Two of these let a spring balancer swing between a pair of iron brackets on a robot's turret.

Take the bracket's machined outer face as zero. The bracket is 32 mm thick there and bored 40 mm; its round face is 79 mm across and may be tapped. Behind it is a 3 mm gap, then the balancer's bush, 40 mm in the bore and 20 mm long. The bush's blind hole ends 57 mm from zero.

The balancer pulls with up to 18.6 kN, shared by both sides, and swings about 20° each way with every move of the arm. The part goes in from outside, must neither turn nor creep out, and has to come out again when the balancer is exchanged. Dust and spatter around it. 600 a year.

Each side carries 9.3 kN. Over a bush 40 mm wide and 20 mm long that is 12 MPa. The bush's middle is 13 mm from the bracket, so bending is only about 19 MPa. The surface decides the material: 42CrMo4, turned, hardened where it runs and ground to 0.04 mm under 40 mm, then blackened.

The shank is 56.7 mm long. It fills the whole bush and stops 0.3 mm short of the blind end, so the head seats first.

A 70 mm head, 12 mm thick, lies on the bracket's face. Three M6 screws on a 54 mm circle hold it, which keeps the pin from turning in the iron. Their heads are sunk 6 mm, flush with the outside.

One key undoes the screws, but that doesn't free a stuck pin: its tail sits in a blind hole, so it can't be driven out from behind, and a plain head would give a puller no hold. So the head has an M12 thread in its middle, 24 mm deep, for a puller. An M12 x 12 set screw in it keeps out dust and spatter; it has nothing to tighten against, so it is set flush with thread lock. The hole hardly weakens the pin: 12 mm out of the middle of 40 mm takes under 1% of its strength in bending.

CAD program (build123d, mm):

```python
"""Trunnion pin."""

from collections import namedtuple
from functools import cache
from build123d import *

Bolts = namedtuple("Bolts", "size length pcd count start vacant", defaults=((),))  # a circle of screws; vacant: the places on it that have none
Hole_set = namedtuple("Hole_set", "kind at d depth")  # drill, tap, ream or chamfer below each place; sink above it
LEAD_IN = 0.5
EDGE_BREAK = 0.4
PLAY = 0.04
PORT = 14  # M14 x 1.5, a size in the table of pitches; this pin has no such thread
PITCH = {3: 0.5, 4: 0.7, 5: 0.8, 6: 1, 8: 1.25, 10: 1.5, 12: 1.75, PORT: 1.5, 16: 2, 20: 2.5, 24: 3}
CLEAR = {3: 3.4, 4: 4.5, 5: 5.5, 6: 6.6, 8: 9, 10: 11, 12: 13.5, 16: 17.5, 20: 22}
SINK = {4: 8, 5: 10, 6: 11, 8: 15, 10: 18, 12: 20, 16: 26, 20: 40}
BRACKET_OUT = 372
BALANCER_DEPTH = 190
SHELL_BOSS = 149
PIN, PIN_HEAD, PIN_HEAD_THICK, PIN_BOLTS = 40, 70, 12, Bolts(6, 16, 54, 3, 0)
TRUNNION_BUSH = (40, 44, 20)
PULLER_THREAD = (12, 24)  # size and depth, in the middle of the head; a set screw M12 x 12 closes it
UP, DOWN = (Align.CENTER, Align.CENTER, Align.MIN), (Align.CENTER, Align.CENTER, Align.MAX)
CUT = Mode.SUBTRACT
HERE = Location()


def level(z):
    return Pos(0, 0, z)


def around(bolts, at=HERE):
    return [at * Rot(0, 0, bolts.start + 360 * k / bolts.count) * Pos(bolts.pcd / 2, 0) for k in range(bolts.count) if k not in bolts.vacant]


def lifted(places, z):
    return [at * level(z) for at in places]


def contour(steps, side):
    """(radius, z) points along steps (diameter, from, to); side 1 outside, -1 in a bore. Every proud edge has a lead-in."""
    points = []
    for k, (d, start, end) in enumerate(steps):
        for z, way, other in ((start, 1, steps[k - 1] if k else None), (end, -1, steps[k + 1] if k + 1 < len(steps) else None)):
            proud = d > 0 and (other is None or side * (d - other[0]) > 2.5 * LEAD_IN and min(end - start, other[2] - other[1]) > 4)
            points += [(d / 2 - side * LEAD_IN, z), (d / 2, z + way * LEAD_IN)][::way] if proud else [(d / 2, z)]
    return points


def lathe_section(outside, bore):
    """The half section of a turned piece, from the steps of its outside and of its bore."""
    with BuildSketch(Plane.XZ) as section:
        Polygon(*contour(outside, 1), *contour(bore or [(0, outside[0][1], outside[-1][2])], -1)[::-1], align=None)
    return section.sketch


def drilled(places, d, depth):
    return Hole_set("drill", places, d, depth)


def tapped(places, size, depth):
    return Hole_set("tap", places, size, depth)


def through(places, size, grip, sunk=0):
    """Clearance holes under screw heads that bear at places, with a counterbore or spot face sunk so deep."""
    return [Hole_set("sink", places, SINK[size], sunk)] * bool(sunk) + [drilled(places, CLEAR[size], grip)]


def chamfered(*sets):
    """The holes, and a chamfer at each of their mouths."""
    return [*sets, *(Hole_set("chamfer", lifted(places, depth) if kind == "sink" else places, d + 2 * EDGE_BREAK, 2 * EDGE_BREAK) for kind, places, d, depth in sets)]


def cut_holes(sets):
    for kind, places, d, depth in sets:
        with Locations(*places):
            if kind == "chamfer":
                Cone(d / 2 - depth, d / 2, depth, align=DOWN, mode=CUT)
            else:
                Cylinder(d / 2, depth, align=UP if kind == "sink" else DOWN, mode=CUT)
            if kind == "tap":  # the drill goes on past the thread
                Cylinder((d - PITCH[d]) / 2, depth + 2 * PITCH[d], align=DOWN, mode=CUT)


TRUNNION_DEPTH = TRUNNION_BUSH[2] + 2
PIN_SCREW_SEAT = level(PIN_HEAD_THICK - PIN_BOLTS.size)
PIN_SINKS, PIN_SCREW_HOLES = through(around(PIN_BOLTS, PIN_SCREW_SEAT), PIN_BOLTS.size, PIN_HEAD_THICK - PIN_BOLTS.size, PIN_BOLTS.size)
PIN_HOLES = [PIN_SCREW_HOLES, *chamfered(PIN_SINKS)]
TRUNNION_PIN_STEPS = [(PIN - PLAY, BALANCER_DEPTH + SHELL_BOSS - TRUNNION_DEPTH + 0.3 - BRACKET_OUT - 2, 0), (PIN_HEAD, 0, PIN_HEAD_THICK)], []


def headed_pin(steps, bore=()):
    with BuildPart() as pin:
        revolve(lathe_section(*steps), Axis.Z)
        cut_holes([*PIN_HOLES, *bore])
    return pin.part


@cache
def make_trunnion_pin():
    """Its tail sits in a blind hole, so a puller draws it by the thread in its head."""
    return headed_pin(TRUNNION_PIN_STEPS, chamfered(tapped([level(PIN_HEAD_THICK)], *PULLER_THREAD)))


result = make_trunnion_pin()
```
